The plunger of a foot pump is pushed in by the pedal and returned by a coil spring round it. A seat is needed that passes the spring's force to the plunger and also ends the stroke.

Everything lies on the plunger's axis. Datum: the shoulder of the plunger's head.

- Plunger: 16 mm in diameter, with a head of 20 mm.
- Pump barrel: 28 mm outside, with a 22 mm recess for a wiper in its end face. At rest that face is 33.7 mm from the shoulder.
- Spring: 38 mm outside, 30 mm inside. It slides over the barrel and pushes with 280 to 390 N.
- Stroke: 19 mm, ended by metal contact with the barrel.
- A person stamping on the pedal with 750 N puts about 10 kN on this stop.
- The links at the plunger's head end 2 mm short of the shoulder.

One for each of 2,000 pumps a year.

One turned piece can do both jobs: a flange for the spring and a boss that meets the barrel. I turn it from S235 bar and zinc plate it.

The bore is 16.2 mm, so it slides over the plunger and rests on the shoulder of the 20 mm head. That ring has an area of 108 mm², and the 10 kN stop load gives 93 MPa there, well below yield.

The flange is 40 mm in diameter and 4 mm thick, so the 38 mm spring sits fully on it. The boss is 29 mm in diameter and centres the spring with 0.5 mm of play all round.

Its length sets the stroke. The far end is 14.5 mm from the shoulder, which leaves 33.7 - 14.5 = 19.2 mm. The boss is wide enough to bridge the 22 mm wiper recess and land on the barrel's solid rim, so the wiper is never squeezed.

CAD program (FreeCAD, mm):

```python
"""Spring cap."""

import FreeCAD as App
import Part
from FreeCAD import Vector

EDGE = 0.5
SPRING_CAP, SPRING_CAP_BOSS, SPRING_CAP_BORE = (40, 4), (29, 14.5), 16.2  # diameter, height

diameter, height = SPRING_CAP
boss_diameter, top = SPRING_CAP_BOSS

flange = Part.makeCylinder(diameter / 2, height)
boss = Part.makeCylinder(boss_diameter / 2, top - height, Vector(0, 0, height))
piece = flange.fuse(boss).removeSplitter()

# Outer rims at the bottom and the top
rims = [e for e in piece.Edges if min(abs(e.CenterOfMass.z), abs(e.CenterOfMass.z - top)) < 1e-4]
piece = piece.makeChamfer(EDGE, rims)

bore = Part.makeCylinder(SPRING_CAP_BORE / 2, top + 2, Vector(0, 0, -1))
result = piece.cut(bore)
Part.show(result)
```
